A blasting cabinet's door is a pan of 2 mm stainless sheet with a sponge seal round its inner face. Design the strip that forms the inner wall of the seal's groove, once along the door's top and once along its bottom.

Measure from the pan's middle. The groove runs from 445 to 473 mm up and down, where the pan's flange closes it. The sponge is 20 mm thick. When the door shuts, a 3 mm steel rim sinks 6 mm into it, with its near face 9 to 11 mm outside the 445 line. Strips along the door's sides have their groove faces 400 mm from the middle, and share the corners with this part at 45 degrees.

The sponge only pushes sideways, and lightly. Nothing may stand proud in the groove. Water and glass beads get everywhere. Two per door make 100 a year.

An angle does this job: one leg is the groove's wall, the other a foot on the pan. I laser cut it from 2 mm stainless 304, like the pan, and fold it once.

The wall is 15 mm high. Under the rim the sponge is pressed to 14 mm, so it stays backed over its whole remaining height. The rim passes 9 mm or more to the side and can't touch the wall.

The foot is 32 mm wide, with five 8 mm holes 180 mm apart for plug welds. These hold it from inside the door, and no weld bead lies in the groove.

Both ends of the foot are mitred at 45 degrees and cut 0.5 mm short, so that four strips close into a frame without fitting. The wall is 791 mm long and stops 4.5 mm before each corner, which keeps it clear of the neighbouring strip's fold.

The part in build123d (millimetres):

```python
"""Short retainer.

The origin is the middle of the line where the groove's face meets the pan, 445 mm from the pan's middle. The foot lies toward +y, which points to the pan's middle, and the wall stands up along +z.
"""

from build123d import *

SHEET = 2  # the pan and this strip, whose fold has an inside radius of one thickness
DOOR_W = 860
SEAL_W = 28
RETAINER_W, RETAINER_H = 32, 15
PLUG_WELD, PLUG_WELDS, PLUG_WELD_END = 8, 5, 40  # holes in each retainer's foot: size, number, and the outer ones from the corners where the groove faces meet
SEAL_OUT_W = DOOR_W - 2 * SHEET
SEAL_IN_W = SEAL_OUT_W - 2 * SEAL_W


def outline(*points):
    """A closed outline through the points; a third number rounds that corner."""
    face = Face(Wire.make_polygon([(*p[:2], 0) for p in points]))
    face = face if face.normal_at().Z > 0 else Face(Wire.make_polygon([(*p[:2], 0) for p in points[::-1]]))
    for x, y, radius in [p for p in points if len(p) == 3]:
        face = face.fillet_2d(radius, face.vertices().sort_by_distance((x, y, 0))[:1])
    return Sketch([face])


def folded(thickness, *points, radius=None):
    """The section of a folded sheet. The points follow one face to its sharp corners; the metal lies to their left. A third number is that bend's own radius."""
    insides, line = [p[2] if len(p) == 3 else radius or thickness for p in points[1:-1]], [Vector(*p[:2]) for p in points]
    ways = [(b - a).normalized() for a, b in zip(line, line[1:])]
    lefts = [Vector(-w.Y, w.X) for w in ways]
    edges = [Edge.make_line(line[k], line[k] + lefts[k] * thickness) for k in (0, -1)]
    for depth in (0, thickness):
        last = line[0] + lefts[0] * depth
        for k, (corner, inside) in enumerate(zip(line[1:-1], insides)):
            reach = inside + thickness if ways[k].cross(ways[k + 1]).Z > 0 else -inside
            middle = (lefts[k] + lefts[k + 1]).normalized()
            centre = corner + middle * (reach / middle.dot(lefts[k]))
            arc = [centre + n * (depth - reach) for n in (lefts[k], middle, lefts[k + 1])]
            edges += [Edge.make_line(last, arc[0]), Edge.make_three_point_arc(*arc)]
            last = arc[2]
        edges.append(Edge.make_line(last, line[-1] + lefts[-1] * depth))
    face = Face(Wire.combine(edges, 1e-6)[0])
    return Sketch([face if face.normal_at().Z > 0 else -face])


length = SEAL_IN_W

with BuildPart() as part:
    extrude(Plane.YZ * folded(SHEET, (0, RETAINER_H), (0, 0), (RETAINER_W, 0)), length / 2 - 2 * SHEET - 0.5, both=True)
    extrude(outline((0.5 - length / 2, 0), (length / 2 - 0.5, 0), (0, length / 2 - 0.5)), RETAINER_H, mode=Mode.INTERSECT)
    with Locations((0, RETAINER_W / 2 + SHEET)):
        with GridLocations((length - 2 * PLUG_WELD_END) / (PLUG_WELDS - 1), 0, PLUG_WELDS, 1):
            Hole(PLUG_WELD / 2)

result = part.part
```
